A small floor robot rests its nose on a swivelling caster, and this is the upright pin on which the caster turns. Heights are from the underside of the fork's top plate. The fork's bore is 3.95 mm and runs from 0 to 6; the stem must sit fast in it. The chassis has a 4.2 mm bore from 6 to 16, in which the stem turns freely all the way round. The caster must not fall out when the robot is lifted. The roller's axle lies at −16, and crossing a door bar puts 10 N sideways on it. The roller passes 5 mm under the plate, and 8 mm is free above the chassis' bore. Dust and mop water get in. Yearly need: 100,000.

The bores set the diameter, so I only check it for bending. 10 N at the axle acts 22 mm below the mouth of the chassis' bore, so a 4 mm stem sees 220 / 6.28 = 35 MPa, which is easy for steel. It is 0.05 mm tight in the fork and has 0.2 mm of play in the chassis.

A plain headed pin suits cold heading from wire at this volume, in C10C with zinc against the water. The head is 7 mm across and 1.4 thick. It stops the fork from sliding down, and leaves over 3 mm to the roller.

At the top a groove 3.2 mm in diameter and 0.65 wide takes a standard 0.6 mm retaining clip. It runs from 16.2 to 16.85, and the clip rests on the chassis at 16, so the caster has 16.85 − 0.6 − 16 = 0.25 mm of end play and doesn't bind. It is rolled after heading. Another 1.55 mm of stem above it backs the clip.

The part in build123d (millimetres):

```python
"""Caster stem. Its head lies under z = 0; the groove takes a DIN 6799 clip."""

from build123d import *

CASTER_ROOF_Z = 33
CASTER_BOSS_Z = 43
STEM_D = 4


def outline(points):
    """A polygon; a third number rounds that corner."""
    with BuildSketch() as sketch:
        with BuildLine():
            Polyline([p[:2] for p in points], close=True)
        make_face()
        for x, y, r in (p for p in points if len(p) == 3 and p[2]):
            fillet(sketch.vertices().sort_by_distance((x, y, 0))[0], r)
    return sketch.sketch


def feature(solids, mode):
    if mode == Mode.PRIVATE:
        return Part(solids)
    add(solids, mode=mode)


def turned(profile, places=((0, 0),), mode=Mode.ADD, plane=Plane.XY, arc=360):
    """Revolves a section of (radius, height) about an upright axis at each place."""
    with BuildPart() as body:
        revolve(Plane.XZ * (outline(profile) if isinstance(profile, list) else profile), Axis.Z, arc)
    return feature([plane.location * Pos(*p) * s for p in places for s in body.solids()], mode)


r, groove = STEM_D / 2, CASTER_BOSS_Z + 0.2 - (CASTER_ROOF_Z - 6)
with BuildPart() as stem:
    turned([(0, -1.4), (3.5, -1.4, 0.4), (3.5, 0), (r, 0), (r, groove), (1.6, groove), (1.6, groove + 0.65), (r, groove + 0.65),
            (r, groove + 2.2, 0.3), (0, groove + 2.2)])

result = stem.part
```
